People will slap this robot's stop button with up to 80 N, straight down, and the part that holds the button must also keep the battery beside it from sliding up. From the middle of the axle of the two-wheeled robot (x right as seen from the front, y rear, z up, mm), the button's seat is at (−36, 7, 160), for a 16 mm threaded bush with a flat 7.4 from its centre toward the rear, a 20 mm nut below and 22 mm of switch depth; the frame slab's rear face is at y = −12.5, with its edge at x = −40 and M3 threads at x = −29.5, z = 142 and 151. The 480 g battery fills x = ±21.5 from the slab to y = 30, up to z = 163.5, and goes in from behind; yearly need, 20.

The slap acts 19.5 mm behind the slab, so the bracket is a shelf with a deep back plate. The plate reaches down to z = 138, and about that edge the upper screw is pulled with 80 × 19.5 × 13 / (13² + 4²) = 110 N.

The shelf is 4 mm thick. Two 2.4 mm webs brace it: the inner one runs out past the button's centre, and the outer one stops short to clear the nut. The button's hole has 0.3 mm of play and repeats the flat, which takes the twist that releases the button.

A 4 mm thick tongue rises beside the battery and reaches 7.5 mm over its corner, with a 1 mm gap. It is only 9 mm deep from the slab and open to the rear, so the battery slides in under it.

It is a PETG filament print on its back plate, so the layers run round the tongue's bend and don't cross it. The button's hole needs support.

The model, in CadQuery:

```python
"""Stop bracket. A shelf for the stop button beside the battery, and a tongue that keeps the battery from sliding up"""

import cadquery as cq

M3_CLEAR = 3.4
SNUG = 0.1  # on the diameter; a printed seat comes out about that much small
HALF_WIDTH = 40
SLAB_BACK = -12.5
DECK_TOP = 30.5
BATTERY = (43, 42.5, 133)
TONGUE_X, TONGUE_DEPTH, TONGUE_THICK, TONGUE_GAP = -14, 9, 4, 1  # the stop over the pack's corner
STOP_X = -36
STOP_Y = 7
STOP_Z = 160
STOP_BUSH_D = 16
STOP_FLAT = 7.4
STOP_NUT_D = 20
SHELF_R, SHELF_THICK, SHELF_EDGE, SHELF_BACK, SHELF_HEIGHT, SHELF_WEB = 11, 4, -23, 4, 22, 2.4
SHELF_SCREW_X, SHELF_SCREW_Z = -29.5, (151, 142)


def hull(plane, *circles):
    """The outline stretched round circles (x, y, radius), counterclockwise: the tangents and the arcs between them."""
    following = (*circles[1:], circles[0])
    outs = []
    for (x0, y0, r0), (x1, y1, r1) in zip(circles, following):
        along = cq.Vector(x1 - x0, y1 - y0)
        lean = (r0 - r1) / along.Length
        outs.append(along.normalized() * lean + along.normalized().cross(cq.Vector(0, 0, 1)) * (1 - lean**2) ** 0.5)
    x, y, r = circles[0]
    outline = plane.moveTo(x + outs[0].x * r, y + outs[0].y * r)
    for (x, y, r), out, turned in zip(following, outs, (*outs[1:], outs[0])):
        middle = (out + turned).normalized()
        outline = outline.lineTo(x + out.x * r, y + out.y * r).threePointArc(
            (x + middle.x * r, y + middle.y * r), (x + turned.x * r, y + turned.y * r)
        )
    return outline.close()


SHELF_HOLES = [(SHELF_SCREW_X, z) for z in SHELF_SCREW_Z]


def stop_bush(plane, play=0):
    """The stop button's threaded bush; its flat takes the twist that releases the button."""
    r = (STOP_BUSH_D + play) / 2
    flat = STOP_FLAT + play / 2
    half = (r**2 - flat**2) ** 0.5
    return plane.moveTo(-half, flat).threePointArc((0, -r), (half, flat)).close()


tongue_z = DECK_TOP + BATTERY[2] + TONGUE_GAP

shelf = hull(
    cq.Workplane("XY", origin=(0, 0, STOP_Z)),
    (STOP_X, STOP_Y, SHELF_R),
    (1 - HALF_WIDTH, SLAB_BACK + 1, 1),
    (SHELF_EDGE - 1, SLAB_BACK + 1, 1),
    (SHELF_EDGE - 4, STOP_Y + 4, 4),
).extrude(-SHELF_THICK)
bush = stop_bush(cq.Workplane("XY", origin=(STOP_X, STOP_Y, STOP_Z)), 3 * SNUG).extrude(-SHELF_THICK)
bracket = shelf.cut(bush)

# Back plate, and two webs between it and the shelf
back = (
    cq.Workplane("XY", origin=(-HALF_WIDTH, SLAB_BACK, STOP_Z - SHELF_HEIGHT))
    .box(HALF_WIDTH + SHELF_EDGE, SHELF_BACK, SHELF_HEIGHT - SHELF_THICK, centered=False)
    .edges("|Z")
    .fillet(1)
)
bracket = bracket.union(back)
for x, reach in ((SHELF_EDGE, STOP_Y + 3), (SHELF_WEB - HALF_WIDTH, STOP_Y - STOP_NUT_D / 2 - 0.5)):
    web = (
        cq.Workplane("YZ", origin=(x, 0, 0))
        .polyline([
            (SLAB_BACK + 1, STOP_Z - SHELF_HEIGHT),
            (SLAB_BACK + SHELF_BACK, STOP_Z - SHELF_HEIGHT),
            (reach, STOP_Z - SHELF_THICK),
            (SLAB_BACK + 1, STOP_Z - SHELF_THICK),
        ])
        .close()
        .extrude(-SHELF_WEB)
    )
    bracket = bracket.union(web)

root = SHELF_EDGE - TONGUE_THICK
tongue = (
    cq.Workplane("XZ", origin=(0, SLAB_BACK, 0))
    .polyline([
        (root, STOP_Z - 1),
        (SHELF_EDGE, STOP_Z - 1),
        (SHELF_EDGE, tongue_z),
        (TONGUE_X, tongue_z),
        (TONGUE_X, tongue_z + TONGUE_THICK),
        (root, tongue_z + TONGUE_THICK),
    ])
    .close()
    .extrude(-TONGUE_DEPTH)
    .edges("|Y and >Z")
    .fillet(2)
    .edges(cq.selectors.NearestToPointSelector((SHELF_EDGE, SLAB_BACK + TONGUE_DEPTH / 2, tongue_z)))
    .fillet(1.5)
)
bracket = bracket.union(tongue)

screws = (
    cq.Workplane("XZ", origin=(0, SLAB_BACK + SHELF_BACK, 0))
    .pushPoints(SHELF_HOLES)
    .circle(M3_CLEAR / 2)
    .extrude(SHELF_BACK)
)
result = bracket.cut(screws)
```
